We need a small post, 60 a year, that stands on a robot's swinging axle frame and takes the load of a rubber buffer and a coil spring on the same centreline.

Datum is the frame's top face. The frame is 5 mm steel with a 10.3 mm hole. The buffer hangs above: 20 mm in diameter, its free end 10 mm above the datum, stiffness 40 N/mm. On a level floor it must press with 100 N. The spring, 22 mm inside and 25 mm outside, stands on the frame's top face round the post and must not wander sideways. When the frame drops by 11 mm the buffer lets go and the spring alone keeps pushing.

The buffer gives 40 N/mm and has to press with 100 N, so it must be squeezed 2.5 mm. Its free end is 10 mm above the frame, and the post is therefore 12.5 mm high.

I turn it from S235 bar, in one piece with its pilot. The head is 20 mm in diameter: it backs the buffer almost to its edge, and leaves 1 mm all round inside the spring, enough to guide it without rubbing. The load is only 0.4 MPa on the head.

A 10 mm pilot, 4 mm long, finds the hole in the frame. It ends 1 mm short of the underside, which leaves a recess for a weld from below. The top side stays free of weld, so the spring stands flat. The free edges are chamfered, and the seat is coated together with the frame.

CAD program (CadQuery, mm):

```python
"""Spring seat."""

import cadquery as cq

SADDLE_TOP = 145
SADDLE_T = 4
CRADLE_T = 5
CRADLE_TOP = 111
BUFFER = (20, 20, 18)
BUFFER_SQUEEZE = 2.5
SPRING = (25, 1.5, SADDLE_TOP - SADDLE_T - CRADLE_TOP, 48)
SEAT_PILOT = 10
EDGE = 0.5

pilot = (
    cq.Workplane("XY", origin=(0, 0, 1 - CRADLE_T))
    .circle(SEAT_PILOT / 2)
    .extrude(CRADLE_T - 1)
    .faces("<Z")
    .edges()
    .chamfer(EDGE)
)

result = (
    cq.Workplane("XY")
    .circle(BUFFER[0] / 2)
    .extrude(SPRING[2] - BUFFER[1] + BUFFER_SQUEEZE)
    .edges("%CIRCLE")
    .chamfer(EDGE)
    .union(pilot)
)
```
